This half of a gearbox housing carries three shafts' rear ends and the motor. Origin: output axis; z runs from the unit's mounting face toward the motor; mm.
- Front half: meets at z 16.5 through a 0.5 gasket, outline 90×181, R8, centred at y 45.5. M5 screws enter 11.3 at x ±36.8, y −25, 25, 96; 3 mm dowels enter 5.5 at (41, −30.3), (−41, 30.3).
- Bearings: 47×9 at (0, 0), 26×8 at (0, 46), 22×7 at (16.1, 74.6); front faces z 43.5; 0.5 behind for shim and play.
- Output seal: 38×5, outer face z 63.5.
- Wheels on those axes: Ø76.2, z 25–43; Ø55.4, z 14–24; Ø41, z 33–43.
- Motor at (0, 91): 90 square flange at z 57.5, Ø83×2 spigot, tapered Ø12 shaft, M6 screws 10.4 deep at ±36.8.
- M8 through bolts at ±36.8 about the output; heads at z 65.5.
- Output bearing: 1640 N radial, 500 N axial.
- Grease-tight; 5,000 yearly.

Milled from a block, this piece would start at about 2.2 kg, so at 5,000 a year I die cast it in A380 and machine only the mating faces, seats and holes.

The die parts at the joint face. The inside leans 2° and the outer walls 0.75° (1.5° at the rear pad), from a 4 mm wall at the joint. Slim screw columns, 9.6 mm wide there, still clear the large wheel by 0.6 mm at its rear edge.

The three bearing bosses end at z 44. Ribs 8 mm high and 3.4 to 3.9 mm thick tie the outer two to the walls, and bridges tie the middle one to both, over a floor 3.5 mm thick at the rear pad's pockets. All three seats open toward the joint, so they can be bored from one side. Their floors lie at z 53, 52 and 51, which leaves the 0.5 mm for shim and play.

The M6 holes and the two M5 holes under the motor are blind, to keep grease in. The other four M5 threads run into pockets cored from the rear, which keep the columns from being thick lumps of metal.

CAD program (build123d, mm):

```python
"""Rear case."""

from collections import defaultdict, namedtuple
from math import acos, atan2, cos, degrees, hypot, radians, sin, sqrt, tan
from build123d import *

FRAME = 90
CASE_LENGTH = 181
CASE_CORNER = 8
MOTOR_Y = CASE_LENGTH - FRAME
BOLT_CIRCLE = 104
BOLT = BOLT_CIRCLE / 2 / sqrt(2)
MOUNT_HOLE = 8.5  # for M8 through bolts
SPLIT_Z = 16
GASKET = 0.5
REAR_SPLIT_Z = SPLIT_Z + GASKET
SEAT_Z = 57.5
REAR_PAD_Z = 65.5
SCREW_ROWS = (-25, 25, 96)
DOWEL = (3, 10)
DOWELS = [(41, -30.3), (-41, 30.3)]
DOWEL_DEPTH = 5.5
DOWEL_PRESS_D = DOWEL[0] - 0.01
WALL = 4
RIB = 2.5
BRIDGE, BRIDGE_SLOT, SLOT_DEPTH = 15, (9, 3.2), 5  # between two bearing bosses
REAR_BOSS_Z, REAR_FLOOR_Z, REAR_BLEND = 44, 52, 1
REAR_RECESS_Z, REAR_SEAL_FACE_Z, REAR_BOSS_D = 55.5, 64.5, 48
MOTOR_BOSS_Z = 39.5
SAVER_D, SAVER_Z, BLIND_SAVER_Z = 7.6, 28.5, 34  # pockets that core out the columns behind the case screws
SPIGOT_D = 83
SPIGOT_RECESS = 2.5
PINION_HOLE = 13
STOCK = 0.5  # cast on faces that are machined
LEAD_IN = 0.5
MOUNTS = [(i * BOLT, j * BOLT) for j in (-1, 1) for i in (-1, 1)]
CASE_SCREWS = [(i * BOLT, y) for y in SCREW_ROWS for i in (-1, 1)]
PAD_SCREWS, BLIND_SCREWS = CASE_SCREWS[:4], CASE_SCREWS[4:]  # the two under the motor end blind, to keep the grease in
MOTOR_SCREWS = [(x, MOTOR_Y + y) for x, y in MOUNTS]
PITCH = {2.5: 0.45, 3: 0.5, 5: 0.8, 6: 1}
Tapped = namedtuple("Tapped", "d thread drill")
CASE_TAP = Tapped(5, 13, 14.5)
MOTOR_TAP = Tapped(6, 12.5, 14.5)


class Gear(namedtuple("Gear", "module teeth shift helix thinning topping", defaults=(0,))):
    """An involute gear; the helix is right-handed if positive, thinning is its share of the backlash, and topping (in modules) widens the tips."""

    @property
    def pitch_d(self):
        return self.module * self.teeth / cos(radians(self.helix))

    @property
    def tip_d(self):
        return self.pitch_d + 2 * self.module * (1 + self.shift - self.topping)

    @property
    def root_d(self):
        return self.pitch_d - 2 * self.module * (1.25 - self.shift)

    @property
    def twist(self):
        """Degrees that the teeth turn in each millimetre of face."""
        return degrees(2 * tan(radians(self.helix)) / self.pitch_d)


MOTOR_PINION, FIRST_WHEEL = Gear(0.6, 9, 0.4, 20, 0.04, 0.15), Gear(0.6, 63, -0.4, -20, 0.08)
FIRST_PINION, SECOND_WHEEL = Gear(0.8, 14, 0.4, 0, 0.05, 0.05), Gear(0.8, 68, -0.4, 0, 0.05)
SECOND_PINION, OUTPUT_WHEEL = Gear(1, 17, 0.4, 0, 0.05), Gear(1, 75, -0.4, 0, 0.06)
STAGES = [(MOTOR_PINION, FIRST_WHEEL), (FIRST_PINION, SECOND_WHEEL), (SECOND_PINION, OUTPUT_WHEEL)]
CENTRES = [(pinion.pitch_d + wheel.pitch_d) / 2 for pinion, wheel in STAGES]
SPAN = MOTOR_Y - CENTRES[2]
STAGGER = acos((CENTRES[1] ** 2 + SPAN**2 - CENTRES[0] ** 2) / (2 * CENTRES[1] * SPAN))
OUTPUT_AT, SECOND_AT, MOTOR_AT = (0, 0), (0, CENTRES[2]), (0, MOTOR_Y)
FIRST_AT = (CENTRES[1] * sin(STAGGER), CENTRES[2] + CENTRES[1] * cos(STAGGER))
Ring = namedtuple("Ring", "bore d width")
B6906 = Ring(30, 47, 9)
B6000 = Ring(10, 26, 8)
B608 = Ring(8, 22, 7)
OUTPUT_SEAL = Ring(30, 38, 5)
SHIM, END_PLAY = 0.3, 0.2
GEAR_SHAFTS = [(OUTPUT_AT, B6906), (SECOND_AT, B6000), (FIRST_AT, B608)]
REAR_SHOULDER_Z = 43.5
SEAL_DEPTH, SEAL_LAND_D = 6, 34
RING_RELIEF_D = 41
FLANGE = 8


def half_section(points):
    """A sketch to revolve, from (radius, z) points."""
    with BuildSketch(Plane.XZ) as section:
        Polygon(*points, align=None)
    return section.sketch


def turned(points, at=(0, 0)):
    """The solid of revolution of (radius, z) points, about a shaft's place."""
    with BuildPart() as body:
        revolve(half_section(points), Axis.Z)
    return Pos(*at) * body.part


def hole(points, at=(0, 0)):
    """The room of a hole, from its wall's (radius, z) points."""
    ends = [[(0, z)] if r else [] for r, z in (points[0], points[-1])]
    return turned([*ends[0], *points, *ends[1]], at)


def holes(points, places):
    """The rooms of a pattern of like holes."""
    room = hole(points)
    return [Pos(*at) * room for at in places]


def mouth(d, z, way, chamfer=LEAD_IN):
    """The chamfered mouth of a hole that runs from z along way."""
    return [(d / 2 + chamfer, z - way * 2 * STOCK), (d / 2 + chamfer, z), (d / 2, z + way * chamfer)]


def drill_point(d, z, way):
    """The end of a hole drilled to z, with the cone of a 140 degree point."""
    return [(d / 2, z), (0, z + way * d / 2 * tan(radians(20)))]


def tapped_hole(tap, z, way):
    core = tap.d - PITCH[tap.d]
    thread_end = z + way * tap.thread
    return [*mouth(tap.d, z, way, 0.3), (tap.d / 2, thread_end), (core / 2, thread_end), *drill_point(core, z + way * tap.drill, way)]


def cone(d, start, end, draft):
    """The wall of a cored hole or cast boss that is d across at start and narrows toward end."""
    return [(d / 2, start), (d / 2 - abs(end - start) * tan(radians(draft)), end)]


def drafted(sketch, start, end, draft, blend=0):
    """The sketch drawn from z = start to z = end, leaning in, with its far edge rounded by blend."""
    bodies = []
    for face in sketch.faces():
        body = Solid.extrude(face, (0, 0, abs(end - start)))
        body = body.draft(body.faces().sort_by(Axis.Z)[1:-1], Plane.XY, draft)
        if blend:
            body = body.fillet(blend, body.faces().sort_by(Axis.Z)[-1].edges())
        bodies.append(Pos(0, 0, start) * (body if end > start else body.mirror(Plane.XY)))
    return Part(bodies)


def corners(sketch):
    """The vertices at which the outline of a sketch in work has a kink."""
    def spot(at):
        return round(at.X, 4), round(at.Y, 4)

    ways = defaultdict(list)
    for edge in sketch.edges():
        for vertex in edge.vertices():
            ways[spot(vertex)].append(edge.tangent_at(0 if (edge @ 0 - Vector(vertex)).length < 1e-4 else 1))
    return [vertex for vertex in sketch.vertices() if abs(ways[spot(vertex)][0].dot(ways[spot(vertex)][-1])) < 0.999]


def bar(a, b, width):
    """A round-ended strip from a to b."""
    with BuildSketch() as strip:
        with Locations(((a[0] + b[0]) / 2, (a[1] + b[1]) / 2)):
            SlotCenterToCenter(hypot(b[0] - a[0], b[1] - a[1]), width, rotation=degrees(atan2(b[1] - a[1], b[0] - a[0])))
    return strip.sketch


def case_outline(inset=0):
    with BuildSketch() as outline:
        with Locations((0, MOTOR_Y / 2)):
            RectangleRounded(FRAME - 2 * inset, CASE_LENGTH - 2 * inset, CASE_CORNER - inset)
    return outline.sketch


def pad_outline(inset):
    with BuildSketch() as outline:
        RectangleRounded(FRAME - 2 * inset, FRAME - 2 * inset, CASE_CORNER - inset)
    return outline.sketch


EDGE = FRAME / 2
RIBS = [
    *[(OUTPUT_AT, end) for end in ((-EDGE, 0), (EDGE, 0), (0, -EDGE))],
    *[(FIRST_AT, end) for end in ((-EDGE, FIRST_AT[1]), (EDGE, FIRST_AT[1]), (FIRST_AT[0], MOTOR_Y + EDGE))],
    ((-EDGE, 112), (EDGE, 112)),
]
Room = namedtuple("Room", "screw_column mount_column rib draft")
FRONT_ROOM, REAR_ROOM = Room(14.6, 15, 2.6, 3), Room(9.6, 14.4, 1.4, 2)  # widths at the split
MOTOR_COLUMN = 9.4
REAR_DRAFT = 0.75


def columns(places, width):
    """Screw columns, each tied to the side wall next to it."""
    return [bar((x, y), (2 * x, y), width) for x, y in places]


def room_outline(sizes, motor_columns=False, ribs=False):
    """The inside of a case half at its split, round its columns; with ribs, the pockets between these and the bearing bosses."""
    with BuildSketch() as room:
        add(case_outline(WALL))
        add([*columns(MOUNTS, sizes.mount_column), *columns(CASE_SCREWS, sizes.screw_column)], mode=Mode.SUBTRACT)
        if motor_columns:
            add(columns(MOTOR_SCREWS[:2], MOTOR_COLUMN), mode=Mode.SUBTRACT)
            with Locations(*[(1.5 * x, 1.5 * y) for x, y in MOTOR_SCREWS[2:]]):
                RectangleRounded(BOLT + MOTOR_COLUMN, MOTOR_Y + BOLT + MOTOR_COLUMN, MOTOR_COLUMN / 2, mode=Mode.SUBTRACT)
        if ribs:
            for at, bearing in GEAR_SHAFTS:
                with Locations(at):
                    Circle(bearing.d / 2 + WALL, mode=Mode.SUBTRACT)
            add([bar(OUTPUT_AT, SECOND_AT, BRIDGE), bar(SECOND_AT, FIRST_AT, BRIDGE)], mode=Mode.SUBTRACT)
            add([bar(a, b, sizes.rib) for a, b in RIBS], mode=Mode.SUBTRACT)
        add([face for face in room.faces() if face.area > 50], mode=Mode.REPLACE)
        fillet(corners(room), 2.4)
    return room.sketch


def bridge_slots():
    """They core out the bridges between the bearing bosses."""
    with BuildSketch() as slots:
        for (a, first), (b, second) in zip(GEAR_SHAFTS, GEAR_SHAFTS[1:]):
            way = Vector(b) - Vector(a)
            with Locations(Vector(a) + way.normalized() * (way.length + (first.d - second.d) / 2) / 2):
                SlotOverall(*BRIDGE_SLOT, rotation=degrees(atan2(way.Y, way.X)) + 90)
    return slots.sketch


def rear_seat_floor(bearing):
    return REAR_SHOULDER_Z + bearing.width + SHIM + END_PLAY


def rear_recess(inset, ribs=False):
    """The recess in the rear pad; with ribs, its four pockets round the seal's boss."""
    with BuildSketch() as recess:
        add(pad_outline(WALL + inset))
        add(columns(MOUNTS, FRONT_ROOM.mount_column), mode=Mode.SUBTRACT)
        if ribs:
            Circle(REAR_BOSS_D / 2, mode=Mode.SUBTRACT)
            Rectangle(FRAME, RIB, mode=Mode.SUBTRACT)
            Rectangle(RIB, FRAME, mode=Mode.SUBTRACT)
        fillet(corners(recess), 2.6)
    return recess.sketch


def rear_pocket(bearing):
    """The wall of a cored bearing pocket in the rear case; the output's runs on into the seal's."""
    floor = rear_seat_floor(bearing) - STOCK
    wall = cone(bearing.d - 0.7, REAR_BOSS_Z, floor, 3)
    if bearing is not B6906:
        return wall
    seal = cone(OUTPUT_SEAL.d - 0.7, REAR_SEAL_FACE_Z, REAR_SEAL_FACE_Z - SEAL_DEPTH + STOCK, 3)[::-1]
    return [*wall, *cone(RING_RELIEF_D, floor, floor + 4.5, 3), (SEAL_LAND_D / 2 + 0.2, floor + 4.5), (SEAL_LAND_D / 2, seal[0][1]), *seal]


def rear_casting():
    """The rear case as it leaves the die; it parts at the gasket face."""
    bottom, top = REAR_SPLIT_Z - STOCK, REAR_PAD_Z + STOCK
    lean = (SEAT_Z - bottom) * tan(radians(REAR_DRAFT))
    with BuildSketch() as seat_stock:
        with Locations((0, MOTOR_Y + 0.25)):
            RectangleRounded(FRAME - 2 * lean - 0.2, FRAME - 2 * lean - 0.7, CASE_CORNER - lean)
    with BuildPart() as casting:
        add(drafted(case_outline(), bottom, SEAT_Z, REAR_DRAFT))
        add(drafted(seat_stock.sketch, SEAT_Z, SEAT_Z + STOCK, 10))
        add(drafted(pad_outline(lean), SEAT_Z, top, 1.5))
        add(drafted(rear_recess(lean), top, REAR_SEAL_FACE_Z, 3), mode=Mode.SUBTRACT)
        add(hole(cone(SPIGOT_D - 0.8, SEAT_Z + STOCK, SEAT_Z - SPIGOT_RECESS, 3), MOTOR_AT), mode=Mode.SUBTRACT)

        # Cored bearing pockets, seal bore and the pinion's hole, which runs on through the blend at the foot of the first shaft's boss
        pinion = hole([*cone(PINION_HOLE + 0.6, SEAT_Z - SPIGOT_RECESS, REAR_FLOOR_Z, 5), (PINION_HOLE / 2 + 0.1, REAR_FLOOR_Z - REAR_BLEND)], MOTOR_AT)
        add([*(hole(rear_pocket(bearing), at) for at, bearing in GEAR_SHAFTS), pinion], mode=Mode.SUBTRACT)

        # Cored holes for bolts and screws
        bolts = holes([*cone(8, bottom, (bottom + top) / 2, 2), (4, top)], MOUNTS)
        through = holes([*cone(3.9, bottom, SAVER_Z, 2.8), *cone(SAVER_D, top, SAVER_Z, 1.6)[::-1]], PAD_SCREWS)
        blind = holes(cone(3.9, bottom, bottom + 10, 3), BLIND_SCREWS) + holes(cone(SAVER_D, top, BLIND_SAVER_Z, 2), BLIND_SCREWS)
        motor = holes(cone(4.8, SEAT_Z + STOCK, SEAT_Z - 12, 2.8), MOTOR_SCREWS)
        add(bolts + through + blind + motor, mode=Mode.SUBTRACT)

        # The room for the gears, and the pockets between the ribs, inside and in the rear pad
        add(drafted(bridge_slots(), REAR_BOSS_Z, REAR_BOSS_Z + SLOT_DEPTH, 4.5), mode=Mode.SUBTRACT)
        add(drafted(room_outline(REAR_ROOM), bottom, MOTOR_BOSS_Z, REAR_ROOM.draft), mode=Mode.SUBTRACT)
        add(drafted(room_outline(REAR_ROOM, motor_columns=True), bottom, REAR_BOSS_Z, REAR_ROOM.draft), mode=Mode.SUBTRACT)
        inner = drafted(room_outline(REAR_ROOM, motor_columns=True, ribs=True), bottom, REAR_FLOOR_Z, REAR_ROOM.draft, REAR_BLEND)
        outer = drafted(rear_recess(lean, ribs=True), top, REAR_RECESS_Z, 3, 1.5)
        add([inner, outer], mode=Mode.SUBTRACT)
    return casting.part


with BuildPart() as case:
    add(rear_casting())
    split(bisect_by=Plane.XY.offset(REAR_SPLIT_Z), keep=Keep.TOP)
    split(bisect_by=Plane.XY.offset(REAR_PAD_Z), keep=Keep.BOTTOM)

    # Motor seat
    with BuildSketch(Plane.XY.offset(SEAT_Z)):
        with Locations(MOTOR_AT):
            Rectangle(2 * FRAME, FRAME + 2)
    extrude(amount=FLANGE, mode=Mode.SUBTRACT)

    # Bearing seats, seal bore and the recess for the motor's spigot
    seats = [hole([*mouth(bearing.d, REAR_BOSS_Z, 1), (bearing.d / 2, rear_seat_floor(bearing))], at) for at, bearing in GEAR_SHAFTS]
    seal = hole([*mouth(OUTPUT_SEAL.d, REAR_SEAL_FACE_Z, -1, 0.3), (OUTPUT_SEAL.d / 2, REAR_SEAL_FACE_Z - SEAL_DEPTH)])
    spigot = hole([*mouth(SPIGOT_D, SEAT_Z, -1, 0.3), (SPIGOT_D / 2, SEAT_Z - SPIGOT_RECESS)], MOTOR_AT)
    add([*seats, seal, spigot], mode=Mode.SUBTRACT)

    # Holes for bolts, screws and dowels
    bolts = holes([*mouth(MOUNT_HOLE, REAR_PAD_Z, -1), (MOUNT_HOLE / 2, REAR_SPLIT_Z)], MOUNTS)
    through = holes([*mouth(CASE_TAP.d, REAR_SPLIT_Z, 1, 0.3), (CASE_TAP.d / 2, SAVER_Z)], PAD_SCREWS)
    blind = holes(tapped_hole(CASE_TAP, REAR_SPLIT_Z, 1), BLIND_SCREWS)
    motor = holes(tapped_hole(MOTOR_TAP, SEAT_Z, -1), MOTOR_SCREWS)
    dowels = holes([*mouth(DOWEL_PRESS_D, REAR_SPLIT_Z, 1, 0.3), *drill_point(DOWEL_PRESS_D, REAR_SPLIT_Z + DOWEL_DEPTH + 1, 1)], DOWELS)
    add(bolts + through + blind + motor + dowels, mode=Mode.SUBTRACT)

result = case.part
```
